- Steers a small survey aircraft in yaw, 25 degrees each way.
- Datum: lower end of the hinge line, which is upright and lies in the fin's centre plane.
- The fin's opening runs from 1 mm below the datum to 215 mm above it. Its front face stands 0.6 mm ahead of the hinge line.
- The flanks continue the fin's: about 16 mm thick at the hinge line low down, thinner toward the top. The trailing edge is 84 mm behind the line at the foot and 39 mm at the top.
- Three bought hinges at 26, 107 and 188 mm: leaves 4.4 mm wide and 2.4 mm thick, reaching 22 mm behind the line.
- A control horn 2 mm thick is glued into the left flank at 51 mm height. Its foot runs from 8 to 36 mm behind the line and is 7 mm deep.
- Air load at 25 m/s: 5 N, 32 mm behind the line. The linkage can give 0.35 N·m.
- 600 a year.

With 5 N to bear, stiffness matters less than mass at the tail. I mould the rudder solid in bead foam, parted on the centre plane. It is too thin to be worth hollowing.

Its nose is a wedge whose edge stands 0.6 mm behind the hinge line. Each side falls away at 28 degrees, 3 more than the travel, so the rudder reaches its full travel without touching the fin. The ends keep 1 mm from the fin and lean 1 degree each way for the mould.

The hinge leaves and the horn go into slots that all open to the left flank, so one side of the mould forms them and the glue is put in from one side. At each hinge a notch goes right through, to clear the knuckle. The horn's slot reaches the centre plane, which gives its foot the full 7 mm at the front end only. The flank closes in toward the trailing edge, so at the rear end the slot is 4.8 mm deep and about 2 mm of the foot stands out of the foam.

CAD program (build123d, mm):

```python
"""Rudder, drawn where it sits in the aircraft: x to the right, y forward, z up. The brief's datum is at (0, -850, 330)."""

import math
from functools import cache
from build123d import *

SIDES = (1, -1)
DRAFT = 1  # degrees, on moulded faces
PLAY = 0.1  # glue line and slip fit
TAIL_Y = -935
EDGE = 3
FIN_ROOT_Z, FIN_NOSE_Y, FIN_THICK, FIN_TIP_TAIL_Y = 302, -652, 25, -884
FIN_ROWS = [(326, FIN_NOSE_Y, FIN_THICK), (340, -661, 24.6), (370, -672, 23.6), (470, -698, 20), (525, -714, 17), (548, -726, 14.5),
            (562, -746, 11), (568, -772, 7), (570, -805, 4)]  # z, leading edge, thickness
RUDDER_Y, RUDDER_Z, RUDDER_END, RUDDER_HINGES = -850, 330, 544, (26, 107, 188)
HINGE_GAP = 0.6
SERVO = (31.1, 28.5, 13)
FIN_LID = 11
LID = 1.5
HORN_THICK = 2
HORN_FOOT = (8, 36, 7)
RUDDER_LINK = 52
RUDDER_SKIN = 7
HINGE, HINGE_NOTCH = (4.4, 22, 2.4), 6  # hinge point: width and knuckle, reach, thickness of its shanks


def along(rows, at):
    """The row whose first number is at, on curves that pass through the given rows and never overshoot them."""
    rates = [[(v - u) / (b[0] - a[0]) for u, v in zip(a, b)] for a, b in zip(rows, rows[1:])]
    slopes = [rates[0], *([2 * p * q / (p + q) if p * q > 0 else 0 for p, q in zip(a, b)] for a, b in zip(rates, rates[1:])), rates[-1]]
    k = next((k for k in range(len(rates)) if (at - rows[k][0]) * (at - rows[k + 1][0]) <= 0), len(rates) - 1)
    h = rows[k + 1][0] - rows[k][0]
    t = (at - rows[k][0]) / h
    return [(1 + 2 * t) * (1 - t) ** 2 * a + t * (1 - t) ** 2 * h * p + t * t * (3 - 2 * t) * b + t * t * (t - 1) * h * q
            for a, b, p, q in zip(rows[k], rows[k + 1], slopes[k], slopes[k + 1])]


def evenly(rows, count):
    """So many rows at even steps along the outline: a loft through uneven sections bulges."""
    run = [0]
    for a, b in zip(rows, rows[1:]):
        run.append(run[-1] + math.hypot(b[0] - a[0], max(abs(v - u) for u, v in zip(a[1:], b[1:]))))
    table = [(s, *row) for s, row in zip(run, rows)]
    return [rows[0], *(along(table, run[-1] * k / (count - 1))[1:] for k in range(1, count - 1)), rows[-1]]


def tail_section(x, nose, thick, tail=TAIL_Y, edge=EDGE, half=0):
    """Symmetric aerofoil at x, about z = 0; half is 1 or -1 for the part above or below its chord."""
    poles = [(0, 0), (0, 0.38 * thick), (0.22, 0.71 * thick), (0.6, 0.46 * thick), (1, edge / 2)]
    flanks = [Edge.make_bezier(*[(x, nose + share * (tail - nose), way * z) for share, z in poles]) for way in ((half,) if half else SIDES)]
    if half:
        return Wire([*flanks, Edge.make_line((x, tail, half * edge / 2), (x, tail, 0)), Edge.make_line((x, tail, 0), (x, nose, 0))])
    return Wire([*flanks, Edge.make_line((x, tail, -edge / 2), (x, tail, edge / 2))])


UPRIGHT = Plane((0, 0, 0), x_dir=(0, 0, 1), z_dir=(-1, 0, 0))  # stands a tail section up as a fin's


@cache
def fin_form(half=0):
    """Fin and rudder, with the straight root that stands in the tail cone; half is 1 for its right half."""
    foot, tip = FIN_ROWS[0][0], FIN_ROWS[-1][0]
    sections = [UPRIGHT * tail_section(z, nose, thick, TAIL_Y + (FIN_TIP_TAIL_Y - TAIL_Y) * (z - foot) / (tip - foot), half=-half)
                for z, nose, thick in evenly(FIN_ROWS, 22)]
    with BuildPart() as form:
        add(Solid.make_loft([UPRIGHT * tail_section(FIN_ROOT_Z - 2, FIN_NOSE_Y, FIN_THICK, half=-half), sections[0]], ruled=True))
        add(Solid.make_loft(sections))
    return form.part


SLOPE = math.tan(math.radians(DRAFT))


def outline(plane, points, radius=0):
    """A polygon on the plane, its corners rounded."""
    with BuildSketch(plane) as sketch:
        Polygon(*points, align=None)
        if radius:
            fillet(sketch.vertices(), radius)
    return sketch.sketch


def window(plane, u0, u1, v0, v1, radius=0):
    """A rectangle on the plane, by its limits."""
    return outline(plane, [(u0, v0), (u1, v0), (u1, v1), (u0, v1)], radius)


def drafted(sketch, length, angle=DRAFT):
    """The sketch drawn out along its normal, or back if length is negative. It narrows by the angle; a pocket widens, by a negative one."""
    solids = []
    for face in sketch.faces():
        way = face.normal_at() * math.copysign(1, length)
        prism = Solid.extrude(face, way * abs(length))
        walls = [wall for wall in prism.faces() if abs(wall.normal_at().dot(way)) < 0.5]
        solids.append(prism.draft(walls, Plane(face.center(), z_dir=way), angle))
    return Part(solids)


class Hinge:
    """The frame of a control surface: x along its hinge line, y forward, z into the foam from the side that the linkage is on."""

    def __init__(self, origin, axis, forward, inward, lid=0):
        self.origin, self.axis, self.forward, self.inward = (Vector(v) for v in (origin, axis, forward, inward))
        self.holder_z = LID - lid  # lid: how far the servo lid's outer face lies from the hinge line
        self.servo_z = self.holder_z + SERVO[2] / 2  # the servo lies on its side on the lid

    def point(self, x=0, y=0, z=0):
        return self.origin + self.axis * x + self.forward * y + self.inward * z

    def level(self, x=0, y=0, z=0):
        """For what is the same fore and aft."""
        return Plane(self.point(x, y, z), x_dir=self.axis, z_dir=self.inward)

    def ahead(self, x=0, y=0, z=0):
        """For what is the same inside and out."""
        return Plane(self.point(x, y, z), x_dir=self.axis, z_dir=self.axis.cross(self.forward))

    def across(self, x=0, y=0, z=0):
        """For what is the same on both flanks."""
        return Plane(self.point(x, y, z), x_dir=self.forward.cross(self.inward), z_dir=self.inward)


RUDDER_HINGE = Hinge((0, RUDDER_Y, RUDDER_Z), (0, 0, 1), (0, 1, 0), (1, 0, 0), FIN_LID)


def hinge_slots(hinge, stations):
    """Slots for hinge points, open to the linkage's side, and notches right through for their knuckles."""
    width, reach, thick = HINGE
    with BuildPart() as slots:
        for x in stations:
            add(drafted(window(hinge.level(x, 0, thick / 2), -width / 2, width / 2, -reach - 0.3, reach + 0.3), -20, -DRAFT))
            add(drafted(window(hinge.level(x, 0, 14), -width / 2 - PLAY, width / 2 + PLAY, -HINGE_NOTCH, HINGE_NOTCH), -30, -DRAFT))
    return slots.part


def horn_slot(hinge, x, skin):
    first, last, depth = HORN_FOOT
    return drafted(window(hinge.across(x, 0, depth - skin), -HORN_THICK - 0.02, 0.02, -last - 0.2, -first + 0.2)
                   if hinge.axis.cross(hinge.forward).dot(hinge.inward) > 0 else
                   window(hinge.across(x, 0, depth - skin), -0.02, HORN_THICK + 0.02, -last - 0.2, -first + 0.2), -14, -DRAFT)


def surface_blank(hinge, start, end, travel):
    """All that a control surface is cut from: its nose is bevelled to swing so far, its ends are drafted both ways."""
    bevel, high = math.tan(math.radians(travel + 3)), 16
    nose = Plane(hinge.point(start), x_dir=hinge.forward, z_dir=hinge.forward.cross(hinge.inward))
    ends = Plane(hinge.point(), x_dir=hinge.axis, z_dir=hinge.axis.cross(hinge.inward))
    lean = high * SLOPE
    with BuildPart() as blank:
        extrude(outline(nose, [(-HINGE_GAP, 0), (-HINGE_GAP - high * bevel, high), (-120, high), (-120, -high), (-HINGE_GAP - high * bevel, -high)]), 600, both=True)
        extrude(outline(ends, [(start, 0), (start + lean, high), (end - lean, high), (end, 0), (end - lean, -high), (start + lean, -high)]),
                200, both=True, mode=Mode.INTERSECT)
    return blank.part


@cache
def rudder_rooms():
    return Part([*hinge_slots(RUDDER_HINGE, RUDDER_HINGES).solids(), *horn_slot(RUDDER_HINGE, RUDDER_LINK, RUDDER_SKIN).solids()])


with BuildPart() as rudder:
    add(fin_form())
    add(surface_blank(RUDDER_HINGE, 0, RUDDER_END - RUDDER_Z, 25), mode=Mode.INTERSECT)
    add(rudder_rooms(), mode=Mode.SUBTRACT)

result = rudder.part
```
